Please design the idle side of a walking robot's thigh. A driven link on the other side does the turning; this one keeps the hip and knee blocks from twisting off their servo shafts.

It turns on two fixed steel sleeves, 4.5 mm in diameter, parallel and 41 mm apart. Each stands 6.15 mm out of a flat face on its block, and both faces lie in one plane. A button screw head, 5.7 mm across, sits on the end of each sleeve. The blocks' other walls reach up to that plane but not beyond it.

Motion is 40° each way from straight, slow and dry. Along its length the link sees up to 5 N: the robot's 3 N and its share of the sideways moment. It must never bind between face and screw head, even though the screws are done up tight. The robots need 200 of these a year, for indoor use.

Free turning under a tight screw is a matter of length. The sleeves stand out 6.15 mm; the link is 5.85 mm long at its bores, so 0.15 mm is left at each end however hard the screw is tightened. The bores are drilled to 4.7 mm after printing, 0.2 mm over the sleeve, because a printed hole alone would not be true enough to run on.

Only the ends need that length. Between them the link is a bar 11 mm wide and 3.3 mm thick, and 10 mm bosses hold it 2.55 mm further off the blocks' walls, so nothing but the bosses can rub on them.

The load is slight: 5 N on 4.5 × 5.4 mm of bore is 0.2 MPa, which plain PLA on smooth steel takes dry at this speed. It is printed solid, flat on its outer face with the bosses upward, so there are no supports and the layers run along the pull. The outer edge is bevelled by 0.6 mm.

The model, in build123d:

```python
"""Outer link. Lies on its outer face, the bosses upward; the upper pivot is the origin."""

from build123d import *

LEAD_IN = 0.4
PIVOT_BORE = 4.7
END_PLAY = 0.15
THIGH = 41
IDLER_FACE = -26
LINK_W, LINK_EDGE = 11, 0.6
OUTER_LINK_Y = (-32, -28.7)
LINK_BOSS_D = 10
CUT = Mode.SUBTRACT
STAND = (Align.CENTER, Align.CENTER, Align.MIN)
Z = Vector(0, 0, 1)


def boss(at, way, d, length, mode=Mode.ADD):
    with Locations(Plane(at, z_dir=way)):
        Cylinder(d / 2, length, align=STAND, mode=mode)


def bore(at, way, d, depth):
    """A hole with a lead-in at its mouth."""
    with Locations(Plane(at, z_dir=way)):
        Cylinder(d / 2, depth, align=STAND, mode=CUT)
        Cone(d / 2 + LEAD_IN, d / 2, LEAD_IN, align=STAND, mode=CUT)


thick, high = OUTER_LINK_Y[1] - OUTER_LINK_Y[0], IDLER_FACE - END_PLAY - OUTER_LINK_Y[0]
with BuildPart() as link:
    with BuildSketch():
        with Locations((THIGH / 2, 0)):
            SlotCenterToCenter(THIGH, LINK_W)
    extrude(amount=thick)
    chamfer(link.faces().sort_by(Axis.Z)[0].edges(), LINK_EDGE)
    for x in (0, THIGH):
        boss((x, 0, thick), Z, LINK_BOSS_D, high - thick)
        bore((x, 0, high), -Z, PIVOT_BORE, high)

result = link.part
```
